- Three partitions split the low top row of a desk organizer. Each is made of two of these pieces in line, one in front and one turned round behind it: 360 a year.
- Above and below: solid 12 mm shelves, 228 mm deep, with grain running across the desk. Their facing faces are 52 mm apart.
- Each shelf has a housing 12.2 wide and 3 deep for the partition. It is open at the rear and ends round, 6 mm behind the front edge.
- The pair fills the shelves' full depth, flush in front.
- Load: only papers leaning on it.
- Wood moisture shifts 4% over the year, and the joints are glued.

Grain direction comes first. The shelves move about 3.4 mm in depth, so the partition must move with them, which means solid oak with upright grain. A single piece would then be 228 mm wide and only 58 long, and would need an edge-glued panel. Two halves, each 114 deep, come from ordinary boards.

The height is 58 mm: the 52 mm gap plus 3 mm into each housing. The thickness is 12, an easy fit in 12.2.

Both ends have a notch at the front edge, 3 high and 15 deep. It clears the round end of the housing and lets the visible edge butt against the shelves. The rear piece is the same part turned round; its notches face the organizer's back, so one setup makes all six.

The model, in OpenSCAD:

```openscad
// Top divider, placed as the front one of a pair. Heights count from the desktop,
// 358 below the piece's lower end; y = 0 is the shelves' front edge.

$fn = 96;

ORG_D = 228;
ORG_H = 425;
ORG_T = 12;
DADO = 3;
NOTCH = 15;
NOTCH_R = 2.5;
SHELF_Z = 355;
ROOF_Z = ORG_H - ORG_T / 2;
SEAT = ORG_T / 2 - DADO;  // from a board's middle to the floor of its housing

low = SHELF_Z + SEAT;
high = ROOF_Z - SEAT;

module notches() {
    for (z = [low, high])
        translate([0, z])
            offset(r = NOTCH_R)
                square([2 * (NOTCH - NOTCH_R), 2 * (DADO - NOTCH_R)], center = true);
}

// Two stand edge to edge, with upright grain, so that they move with the shelves
rotate([90, 0, 90])
    linear_extrude(height = ORG_T, center = true)
        difference() {
            translate([0, low])
                square([ORG_D / 2, high - low]);
            notches();
        }
```
